Twenty-four of these form the wall of a rotating screen for compost and waste that cuts between 60 and 80 mm; 480 are needed a year, plus spares. Each spans two lengthwise beams 60 degrees apart, whose flat backs, 140 mm wide, lie 1,000 mm from the drum's axis. It shares each beam with the next panel and each 1,380 mm bay joint likewise. The beams have 24 mm holes 38 mm from their centre line, 205 and 615 mm either side of the bay's middle, for M16 cup square bolts with 16 mm necks, tightened from outside only. In mid-span there is room out to 1,022 mm. The lowest row of four carries 1 t of tumbling, abrasive material. The 24 together need at least 10 m² of open area.

Falling lumps and wear call for plate rather than mesh: 10 mm S355. Holes of 70 mm on a staggered pitch of 100 x 85 mm leave webs of at least 28 mm and open 45% of the field. With 138 holes a panel, the set has 12.7 m².

The holes are laser cut in the flat, then the plate is rolled to an 861 mm outside radius. Both edges stay flat for 76 mm so that they clamp metal to metal on the beams and brace the cage; they are left unpainted.

Eight slots of 17 x 24 mm stop the bolts' square necks from turning, and their length takes up errors between the welded beams. At 1,372 mm long, and 4 mm short of each beam's centre line, the panel leaves 8 mm gaps to its neighbours.

The part in FreeCAD (millimetres):

```python
"""Screen panel. Rolled about z, which lies 160 from the drum's axis, toward the panel, with a flat bolting edge on each side. The edges grip the beams metal to metal, and so brace the cage."""

from math import cos, degrees, radians, sin
import FreeCAD as App
import Part
from FreeCAD import Vector

BASE_L = 6660
DRUM_R = 1000
DRUM_T = 10
CAGE_Y, ROWS, BAYS = 570, 6, 4  # cage and panel count
CAGE_L = BASE_L - 2 * CAGE_Y
BAY = CAGE_L / BAYS
PANEL_GAP, PANEL_FLAT, PANEL_BOLTS, PANEL_BOLT_X = 8, 80, 4, 38
PANEL_BOLT_PITCH = 410  # the end bolts sit near the bay's ends, so that little of a beam is left unbraced
NECK_SLOT = (17, 24, 2)
PANEL_L = BAY - PANEL_GAP
PANEL_OFF = PANEL_FLAT / sin(radians(180 / ROWS))  # the edges stay flat on the beams, so the arc is off centre
PANEL_R = DRUM_R - PANEL_OFF * cos(radians(180 / ROWS))
MESH_D, MESH_PITCH, MESH_ROW_PITCH, MESH_ROWS, MESH_COLUMNS = 70, 100, 85, 11, 13  # staggered, 45% open


def polar(r, angle):
    return r * cos(radians(angle)), r * sin(radians(angle))


def spread(count, pitch):
    return [(k - (count - 1) / 2) * pitch for k in range(count)]


PANEL_BOLTS_Z = spread(PANEL_BOLTS, PANEL_BOLT_PITCH)


def bow(inner, outer, straight):
    """The span from one beam to the next: an arc that runs out straight at both ends."""
    half = 180 / ROWS
    dx, dy = polar(straight, half + 90)
    (xi, yi), (xo, yo) = polar(inner, half), polar(outer, half)
    inner_arc = Part.Arc(Vector(xi, yi, 0), Vector(inner, 0, 0), Vector(xi, -yi, 0)).toShape()
    outer_arc = Part.Arc(Vector(xo, -yo, 0), Vector(outer, 0, 0), Vector(xo, yo, 0)).toShape()
    right = Part.makePolygon([
        Vector(xi, -yi, 0),
        Vector(xi + dx, -yi - dy, 0),
        Vector(xo + dx, -yo - dy, 0),
        Vector(xo, -yo, 0),
    ])
    left = Part.makePolygon([
        Vector(xo, yo, 0),
        Vector(xo + dx, yo + dy, 0),
        Vector(xi + dx, yi + dy, 0),
        Vector(xi, yi, 0),
    ])
    return Part.Face(Part.Wire([inner_arc] + right.Edges + [outer_arc] + left.Edges))


middle = PANEL_R - DRUM_T / 2
profile = bow(PANEL_R - DRUM_T, PANEL_R, PANEL_FLAT - PANEL_GAP / 2)
profile.translate(Vector(0, 0, -PANEL_L / 2))
panel = profile.extrude(Vector(0, 0, PANEL_L))

slot_z, slot_y, slot_r = NECK_SLOT
cuts = []
for side in (1, -1):
    for z in PANEL_BOLTS_Z:
        y = side * (PANEL_FLAT - PANEL_BOLT_X)
        corner = Vector(middle - DRUM_T, y - slot_y / 2, z - slot_z / 2)
        slot = Part.makeBox(2 * DRUM_T, slot_y, slot_z, corner)
        along_x = [e for e in slot.Edges if abs(e.tangentAt(e.FirstParameter).x) > 0.9]
        slot = slot.makeFillet(slot_r, along_x)
        slot.rotate(Vector(0, 0, 0), Vector(0, 0, 1), side * 180 / ROWS)
        cuts.append(slot)

for k, arc in enumerate(spread(MESH_ROWS, MESH_ROW_PITCH)):
    for z in spread(MESH_COLUMNS - k % 2, MESH_PITCH):
        hole = Part.makeCylinder(MESH_D / 2, 2 * DRUM_T, Vector(middle - DRUM_T, 0, z), Vector(1, 0, 0))
        hole.rotate(Vector(0, 0, 0), Vector(0, 0, 1), degrees(arc / middle))
        cuts.append(hole)

result = panel.cut(cuts)
Part.show(result)
```
